A worm reducer has to be carried on the front of a vertical slide plate, 170 x 148 mm. From the plate's middle, the reducer's axis is 47 mm right and 3 mm down. Its back has four M6 threads, 30 mm to each side of the axis and 35 mm above and below, and its body covers 40 mm to each side and 50 mm up and down. Sunk carriage screws in the slide plate, 71.5 mm right and 26.5 mm up among others, block the way from behind. The slide plate offers M6 threads at (-17, -29), (-17, 37), (16, -64) and (54, -64). Grease holes start 48.75 mm left of the middle. If the stroke is blocked, the reducer is pushed up with 820 N, 80 mm in front of this part and 84 mm to the right of the reducer's axis. 40 are made a year.

The reducer is threaded at the back, so its screws must come from behind. They can't pass through the slide plate, because one would land 8 mm from a carriage screw. A separate plate solves this: it is screwed to the reducer first, and both then go on the slide from the front.

The four reducer screws are countersunk in the rear face, which stays flat against the slide. The other four holes lie left of and below the reducer's body, where a key reaches them. The plate is 113 x 145 mm and ends well short of the grease holes.

It is 12 mm S355, which leaves over 8 mm of metal beyond the countersinks. A blocked stroke twists it with 820 x 0.122 = 100 N m about the slide screws, which puts about 730 N across the most loaded one; the grip of a tightened M6 holds that. The plate is laser cut, drilled, ground on both faces so that the reducer sits square, and nickel plated.

The part in CadQuery (millimetres):

```python
"""Reducer adapter."""

import cadquery as cq

SIDES = (-1, 1)
CLEAR = {3: 3.4, 4: 4.5, 5: 5.5, 6: 6.6, 8: 9, 10: 11}
SUNK_HEAD = 2.24  # ISO 10642 head, in diameters
MID_PLATE = 12
COLUMN_X = -141
SLIDE, SLIDE_Z = (170, 148), 1133
ADAPTER_X, ADAPTER_Z = (-28, SLIDE[0] / 2), (-SLIDE[1] / 2, 71)
ADAPTER_SCREWS = [(-17, -29), (-17, 37), (16, -64), (54, -64)]
REDUCER_X, DRIVE_Z = -94, 1130
REDUCER_FEET = [(sx * 30, sz * 35) for sx in SIDES for sz in SIDES]

plate = (
    cq.Workplane("XY")
    .box(ADAPTER_X[1] - ADAPTER_X[0], MID_PLATE, ADAPTER_Z[1] - ADAPTER_Z[0], centered=False)
    .translate((ADAPTER_X[0], -MID_PLATE, ADAPTER_Z[0]))
    .edges("|Y")
    .fillet(4)
)

# The rear face lies at y = 0; its local coordinates are (z, x)
plate = (
    plate.copyWorkplane(cq.Workplane("ZX"))
    .pushPoints([(z, x) for x, z in ADAPTER_SCREWS])
    .hole(CLEAR[6])
)
plate = (
    plate.copyWorkplane(cq.Workplane("ZX"))
    .pushPoints([(DRIVE_Z - SLIDE_Z + z, REDUCER_X - COLUMN_X + x) for x, z in REDUCER_FEET])
    .cskHole(CLEAR[6], SUNK_HEAD * 6, 90)
)

result = plate
```
